This is the outer skin for the sides and back of an upright outdoor robot's body. Heights are from the ground, and y is forward from the robot's middle. It stands over a ledge 585 mm high that falls 5.7° forwards, and ends at 1,312 mm under a separate shoulder cover. In front it leaves room for a removable chest, 352 mm wide at 874 mm, and above 1,243 mm for the front of the shoulder cover, 468 mm wide at 1,276 mm. Below the chest is a sensor recess, whose back wall runs from y 8 at 686 mm to y 54 at its 834 mm ceiling and carries a 6 mm foam seal. Under the recess a separate foot panel closes the front down to the ledge, with its edge 2.5 mm behind the line of that wall. Three cameras with 27.6 mm barrels look out at 1,235 mm, one to each side and one to the back. Inside, a 404 mm wide plate stands at 1,220 mm. Blocks bonded inside the skin are screwed down to this plate and to the ledge, two to each. The body is waisted at about 690 mm. A 100 N shove, rain, sun and -10 to 55 °C; 50 a year, without costly tools.

A skin that wraps round three sides and is narrower at the waist than above and below can't leave a forming tool in one piece. Formed halves would put a seam down the back, in the rain. Rotational moulding makes the closed hollow body in a cheap split mould, and the router then opens it.

I choose PA6 over polyethylene, the usual material for this process, because it is stiffer in the heat, even once damp has taken some two thirds of its stiffness, and because it takes paint, and adhesive over a primer. The wall is 3 mm. Outdoors PA6 takes up about 3% of water and grows by some 0.6%. On the 471 mm chest opening that is 2.8 mm, or 1.4 mm a side, nearly the whole seam again. So the moulding is soaked in warm water to that content before the router opens it.

The openings follow the neighbours. The chest and the ledge get a 1.5 mm seam. The recess gets 4 mm, so the 6 mm foam is squeezed by a third and takes up the moulding's scatter. The same cut runs on down to the ledge and leaves 1.5 mm to the foot panel. The middle 290 mm of the strip between chest and recess is cut away too, so the front is open from ledge to shoulder for service. The cameras' holes are 28 mm.

The part in FreeCAD (millimetres):

```python
"""Torso shell."""

import math

import FreeCAD as App
import Part
from FreeCAD import Vector

FOOT_RINGS = [
    [(0, 318, 500), (114, 314, 500), (211, 269, 500), (251, 171, 500), (258, 30, 500), (246, -185, 500), (162, -398, 500), (0, -430, 500)],  # under the seam
    [(0, 244, 690), (95, 240, 690), (180, 205, 690), (222, 130, 690), (246, 30, 690), (228, -85, 690), (138, -172, 690), (0, -182, 690)],  # waist
]
TORSO = dict(
    rings=[
        *FOOT_RINGS,
        [(0, 214, 800), (130, 206, 800), (184, 190, 800), (212, 150, 800), (268, 45, 800), (240, -70, 800), (146, -160, 800), (0, -170, 800)],
        [(0, 224, 852), (135, 215, 852), (186, 202, 852), (210, 164, 852), (274, 42, 852), (246, -76, 852), (150, -166, 852), (0, -176, 852)],  # chin
        [(0, 200, 890), (140, 192, 890), (192, 182, 890), (212, 152, 890), (277, 34, 890), (249, -84, 890), (152, -174, 890), (0, -184, 890)],
        [(0, 62, 1284), (180, 52, 1284), (242, 40, 1284), (260, 18, 1288), (312, -52, 1300), (285, -166, 1304), (173, -260, 1304), (0, -272, 1304)],  # chest
        [(0, 46, 1318), (180, 37, 1318), (240, 26, 1318), (258, 6, 1320), (310, -54, 1323), (284, -166, 1327), (172, -259, 1330), (0, -271, 1330)],  # shoulder
        [(0, 0, 1326), (150, -6, 1325), (208, -14, 1324), (232, -24, 1324), (286, -62, 1325), (266, -160, 1327), (164, -243, 1329), (0, -252, 1329)],
        [(0, -12, 1326), (60, -14, 1326), (90, -36, 1326), (104, -60, 1326), (110, -100, 1326), (102, -160, 1326), (60, -205, 1326), (0, -210, 1326)],  # round the neck
        [(0, -80, 1326), (12, -81, 1326), (19, -85, 1326), (24, -92, 1326), (26, -104, 1326), (24, -118, 1326), (14, -129, 1326), (0, -130, 1326)],
    ],
    ring_blends=[0, 70, 36, 16, 18, 12, 14, 14, 10, 0],
    column_blends=[60, 60, 60, 60, 70, 70, 80, 80],
)
WALL = 3  # of the moulded skin
SEAM = 1.5  # between two panels
LINER_GAP = 4
FAR = 700  # beyond any panel
LEDGE = App.Placement(Vector(0, 2, 585), App.Rotation(Vector(0, 0, 1), Vector(0, 0.1, 1)))  # the ledge's top, over which the torso stands
PLANE_XZ = App.Placement(Vector(0, 0, 0), App.Rotation(Vector(1, 0, 0), 90))  # normal -y
PLANE_YZ = App.Placement(Vector(0, 0, 0), App.Rotation(Vector(1, 1, 1), 120))  # normal +x
NOTCH_LOW, NOTCH_HIGH, NOTCH_R = (8, 686), (54, 834), 10  # y, z at the notch's back wall
CHEST_OUTLINE = [(176, 874, 30), (234, 1276, 70), (296, 1330)]  # x, z on the right
TORSO_TOP = 1312
CHIN_HALF = 145
PORT_Z = 1235
PORT_Y = -74
PORT_HOLE = 28


def spans(lines, blends, closed):
    """A chain of cage lines as straights and rounded corners: three (line, next line, share of the way) each."""
    n, out, shares = len(lines), [], []
    steps = [(k, (k + 1) % n) for k in range(n if closed else n - 1)]
    for a, b in steps:
        length = sum((p - q).Length for p, q in zip(lines[a], lines[b])) / len(lines[a])
        room = length if length > 1.15 * (blends[a] + blends[b]) else blends[a] + blends[b]
        shares.append((blends[a] / room, 1 - blends[b] / room))
    for k, ((a, b), (start, end)) in enumerate(zip(steps, shares)):
        if closed or k:
            out.append([(*steps[k - 1], shares[k - 1][1]), (a, b, 0), (a, b, start)])
        if end - start > 1e-6:
            out.append([(a, b, start), (a, b, (start + end) / 2), (a, b, end)])
    return out


def surface(cage):
    """A cage's smooth surface as rows of patches: the 4 x 4 Bezier poles of each, and those of its inward normal."""
    thirds = (0, 1 / 3, 2 / 3, 1)
    sides = [k for k, p in enumerate(cage["rings"][0]) if p[0]][::-1]
    rings = [[Vector(*p) for p in ring] + [Vector(-ring[k][0], *ring[k][1:]) for k in sides] for ring in cage["rings"]]
    rounds = spans(list(zip(*rings)), cage["column_blends"] + [cage["column_blends"][k] for k in sides], True)

    def between(points, a, b, share):
        return points[a] * (1 - share) + points[b] * share

    def point(p, t):
        return p[0] * (1 - t) ** 2 + p[1] * (2 * t * (1 - t)) + p[2] * t**2

    def slope(p, t):
        return (p[1] - p[0]) * (1 - t) + (p[2] - p[1]) * t

    def poles(p):
        return [p[0], (p[1] * 18 - p[0] * 5 - p[2] * 9 + p[3] * 2) / 6, (p[2] * 18 - p[3] * 5 - p[1] * 9 + p[0] * 2) / 6, p[3]]

    def patch(up, around):
        grid = [[between({k: between(rings[k], *u) for k in v[:2]}, *v) for v in up] for u in around]
        levels = [([point(c, v) for c in grid], [slope(c, v) for c in grid]) for v in thirds]
        points = [[point(ring, u) for u in thirds] for ring, rise in levels]
        normals = [[slope(ring, u).cross(point(rise, u)).normalize() for u in thirds] for ring, rise in levels]
        return [list(zip(*map(poles, zip(*map(poles, net))))) for net in (points, normals)]

    return [[patch(up, around) for around in rounds] for up in spans(rings, cage["ring_blends"], False)]


def patches(cage, depth):
    """The surface moved inward by depth; its first and last rings stay level."""
    rows = [[[[p + n * depth for p, n in zip(*line)] for line in zip(*patch)] for patch in row] for row in surface(cage)]
    for end in (0, -1):
        level = rows[end][0][end][0].z
        for net in rows[end]:
            net[end] = [Vector(p.x, p.y, level) for p in net[end]]
    return rows


def bezier_face(net):
    bezier = Part.BezierSurface()
    bezier.increase(len(net) - 1, len(net[0]) - 1)
    for i, line in enumerate(net, 1):
        for j, pole in enumerate(line, 1):
            bezier.setPole(i, j, pole)
    return bezier.toShape()


def sewn(nets):
    faces = Part.makeCompound([bezier_face(net) for net in nets])
    faces.sewShape()
    return Part.makeSolid(faces.Shells[0])


def skin(cage, outer=0, inner=WALL):
    """The wall between two depths under a cage's surface."""
    out, under = patches(cage, outer), patches(cage, inner)
    rims = [[a[k], b[k]] for k in (0, -1) for a, b in zip(out[k], under[k])]
    return sewn(sum(out + under, []) + rims)


def spot(wall, start, way):
    """The point where a line from inside leaves a wall, and the wall's normal there."""
    inside = Part.makeLine(start, start + way * FAR).common(wall)
    at = max((v.Point for v in inside.Vertexes), key=lambda p: p.dot(way))
    vertex = Part.Vertex(at)
    face = min(wall.Faces, key=lambda f: f.distToShape(vertex)[0])
    return at, face.normalAt(*face.Surface.parameter(at))


def rounded(points, grow=0):
    """A closed line through points (x, y, corner radius if any), moved to its right by grow."""
    spots, n, corners = [Vector(p[0], p[1], 0) for p in points], len(points), []
    for k, p in enumerate(spots):
        come = (p - spots[k - 1]).normalize()
        go = (spots[(k + 1) % n] - p).normalize()
        turn = math.atan2(come.cross(go).z, come.dot(go))
        right = (come + go).normalize().cross(Vector(0, 0, 1))
        tip = p + right * (grow / math.cos(turn / 2))
        r = math.copysign(points[k][2], turn) + grow if len(points[k]) > 2 else 0
        back = r * math.tan(turn / 2)
        corners.append((tip - come * back, tip - right * (r / math.cos(turn / 2) - r), tip + go * back) if back > 1e-6 else (tip,))
    edges = []
    for k, corner in enumerate(corners):
        if len(corner) > 1:
            edges.append(Part.Arc(*corner).toShape())
        following = corners[(k + 1) % n][0]
        if (following - corner[-1]).Length > 1e-6:
            edges.append(Part.makeLine(corner[-1], following))
    return Part.Wire(edges)


def outline(points, grow=0):
    """The face inside anticlockwise points (x, y, corner radius if any), grown all round."""
    return Part.Face(rounded(points, grow))


def both(points):
    """Points on the right, followed by their mirror images."""
    return [*points, *[(-p[0], *p[1:]) for p in reversed(points) if p[0]]]


def slab(x=(-FAR, FAR), y=(-FAR, FAR), z=(0, 3 * FAR)):
    """A box between limits."""
    return Part.makeBox(x[1] - x[0], y[1] - y[0], z[1] - z[0], Vector(x[0], y[0], z[0]))


def prism(plane, face, start=-FAR, end=FAR):
    solid = face.translated(Vector(0, 0, start)).extrude(Vector(0, 0, end - start))
    return solid.transformed(plane.toMatrix())


def rod(at, normal, d, start, end):
    return Part.makeCylinder(d / 2, end - start, at + normal * start, normal)


def notch_y(z):
    return NOTCH_LOW[0] + (NOTCH_HIGH[0] - NOTCH_LOW[0]) * (z - NOTCH_LOW[1]) / (NOTCH_HIGH[1] - NOTCH_LOW[1])


def notch(grow=0):
    """All that lies ahead of the notch's back wall and under its ceiling."""
    return prism(PLANE_YZ, outline([(notch_y(450), 450), (FAR, 450), (FAR, NOTCH_HIGH[1]), (*NOTCH_HIGH, NOTCH_R)], grow))


def chest_opening(grow=0):
    return prism(PLANE_XZ, outline(both(CHEST_OUTLINE), grow), -FAR, 60)


def under_ledge(height):
    return slab(z=(-FAR, height)).transformed(LEDGE.toMatrix())


def port_spots(wall):
    return [spot(wall, Vector(0, PORT_Y, PORT_Z), way) for way in (Vector(1, 0, 0), Vector(-1, 0, 0), Vector(0, -1, 0))]


torso = skin(TORSO)
shell = torso.common(slab(z=(540, TORSO_TOP)))
for tool in (under_ledge(SEAM), notch(LINER_GAP), chest_opening(SEAM), slab(x=(-CHIN_HALF, CHIN_HALF), y=(100, FAR))):
    shell = shell.cut(tool)
for at, normal in port_spots(torso):
    shell = shell.cut(rod(at, normal, PORT_HOLE, -10, 10))

result = shell
Part.show(result)
```
